- Lid of a robot's chassis; lift, cabinet and rack stand on it. 40 a year, indoors.
- Datum: centre of the top face, front at -x.
- Rims that close round it: inside 776.2 x 596.2, corners R83.1.
- Chassis, M8 nuts below: x ±110, ±215, ±300, y ±165. Cabinet flanges cover those at ±110 and 215. A lift plate shares those at -215 and -300.
- The lift's belt drive is lowered through from above, belt on: a pulley 68.5 across at x -283, and a motor plate 64 square with R7 corners at x -171.6 that shifts 2 mm each way, both at y 0.
- Cable grommets for 30 mm holes: x -60 and 130, y ±58.
- M4: x -150, 50, 260, y ±160.2; x -298, -158, y ±56; x ±352, y ±40.
- M5: x -105, 35, 175, y -24; x -104, 174, y 112.
- M6, rack post: x 228, 310, y ±104. Post, rack and boxes weigh 30 kg and brake at 2 m/s², 0.85 m up.

Thickness follows from the screws. The cabinet's flanges lie over six of the M8 places, so those heads must sink flush. A countersunk M8 head is 5 mm high, which 4.76 mm plate can't hide; 6.35 mm can.

The same plate gives M4, M5 and M6 screws a full diameter of thread, so all 23 smaller fixings need no nuts. At the post, braking makes 30 x 2 x 0.85 = 51 N m. Over the 82 mm between screw rows that is about 310 N a screw, which is light for M6.

S235 is laser-cut in one flat blank and welds to the rims. One slot of 189 x 84 mm with R20 corners passes the lift's drive with its belt on, and lets the motor slide to tension its belt. The lift's own bolts go through to the chassis, so the arm's load doesn't hang on threads in the deck.

CAD program (FreeCAD, mm):

```python
"""Deck. Here z counts from the ground, so the top face lies at z = 247."""

import FreeCAD as App
import Part
from FreeCAD import Vector

PANEL = 1.9
WALL = 4.76
PLATE = 6.35
HEAVY = 9.53
CLEAR = {2.5: 2.9, 3: 3.4, 4: 4.5, 5: 5.5, 6: 6.6, 8: 9}  # ISO 273, medium
SUNK = 0.2  # a countersunk head lies this far under its face
BASE_L, BASE_W, BASE_R = 780, 600, 85
DECK_Z = 247
DECK_UNDER = DECK_Z - PLATE
WALL_BOLT_Y = 165
CAB_Y = 180
SIDE_Y = CAB_Y - PANEL
INNER_Y = SIDE_Y - PANEL
LIFT_X = -283
MOTOR_OFF = 111.4
Z = Vector(0, 0, 1)
BOTH = (-1, 1)


def moved(frame, spots):
    return [frame.multVec(s) for s in spots]


def under(spots, depth):
    return [s - Z * depth for s in spots]


def drill(shape, spots, d, depth, above=0.5):
    return shape.cut([Part.makeCylinder(d / 2, depth + above, s) for s in under(spots, depth)])


def clearance(shape, spots, size, depth):
    return drill(shape, spots, CLEAR[size], depth + 0.5)


def tap(shape, spots, size, depth):
    """A thread through a wall."""
    return drill(shape, spots, size, depth + 0.5)


def countersink(shape, spots, size, depth):
    """For ISO 10642 heads."""
    shape = clearance(shape, spots, size, depth)
    top, bottom = 1.12 * size + SUNK + 0.2, size / 4
    height = top - bottom
    return shape.cut([Part.makeCone(bottom, top, height, s) for s in under(spots, height - 0.2)])


def rounded_box(u, v, radius, low, high):
    """A box between two heights, with its upright edges rounded."""
    box = Part.makeBox(u[1] - u[0], v[1] - v[0], high - low, Vector(u[0], v[0], low))
    upright = [e for e in box.Edges if e.BoundBox.ZLength > (high - low) / 2]
    return box.makeFillet(radius, upright)


HALF_TURN = App.Placement(Vector(0, 0, 0), App.Rotation(Z, 180))
DECK_SCREW_X = 110
DECK_BOLT_X = (215, 300)
DECK_SCREWS = [Vector(x, s * WALL_BOLT_Y, DECK_Z) for x in (-DECK_SCREW_X, DECK_SCREW_X, DECK_BOLT_X[0]) for s in BOTH]
DECK_BOLTS = [Vector(DECK_BOLT_X[1], s * WALL_BOLT_Y, DECK_Z) for s in BOTH]
LIFT_BOLTS = [Vector(-x, s * WALL_BOLT_Y, DECK_Z + HEAVY) for x in DECK_BOLT_X for s in BOTH]
SIDE_FEET = [Vector(x, -INNER_Y + 16, DECK_Z + PANEL) for x in (-150, 50, 260)]
MOUNT_FEET = [Vector(x, -24, DECK_Z + WALL) for x in (-105, 35, 175)]
POST_FEET = [Vector(x, s * 104, DECK_Z + PLATE) for x in (228, 310) for s in BOTH]
CONTROLLER = (260, 70, 190)  # arm controller
CONTROLLER_AT = App.Placement(Vector(35, 112, DECK_Z), App.Rotation())
CONTROLLER_FEET = [Vector(s * (CONTROLLER[0] / 2 + 9), 0, 2) for s in BOTH]
GUARD_Y = 46
GUARD_SCREWS = [Vector(LIFT_X + x, s * (GUARD_Y + 10), DECK_UNDER - PANEL) for x in (-15, 125) for s in BOTH]
DEPTH_SCREWS = [Vector(-352, s * 40, DECK_UNDER - 2) for s in BOTH]
CABLE_WAYS = [(x, s * 58) for x in (-60, 130) for s in BOTH]  # through the deck
CABLE_WAY_D = 30


def across_y(spots):
    """The same places on the robot's far side."""
    return [Vector(s.x, -s.y, s.z) for s in spots]


x, y = BASE_L / 2 - PANEL, BASE_W / 2 - PANEL
deck = rounded_box((-x, x), (-y, y), BASE_R - PANEL, DECK_UNDER, DECK_Z)
deck = deck.cut(rounded_box((LIFT_X - 42, LIFT_X + MOTOR_OFF + 36), (-42, 42), 20, 0, DECK_Z))  # for the lift's belt
deck = drill(deck, [Vector(*at, DECK_Z) for at in CABLE_WAYS], CABLE_WAY_D, PLATE + 1)
deck = countersink(deck, DECK_SCREWS, 8, PLATE)
deck = clearance(deck, under(LIFT_BOLTS, HEAVY) + DECK_BOLTS, 8, PLATE)
from_below = GUARD_SCREWS + DEPTH_SCREWS + moved(HALF_TURN, DEPTH_SCREWS)
deck = tap(deck, under(SIDE_FEET + across_y(SIDE_FEET), PANEL) + [Vector(s.x, s.y, DECK_Z) for s in from_below], 4, PLATE)
deck = tap(deck, under(MOUNT_FEET, WALL) + under(moved(CONTROLLER_AT, CONTROLLER_FEET), 2), 5, PLATE)
deck = tap(deck, under(POST_FEET, PLATE), 6, PLATE)

result = deck
Part.show(result)
```
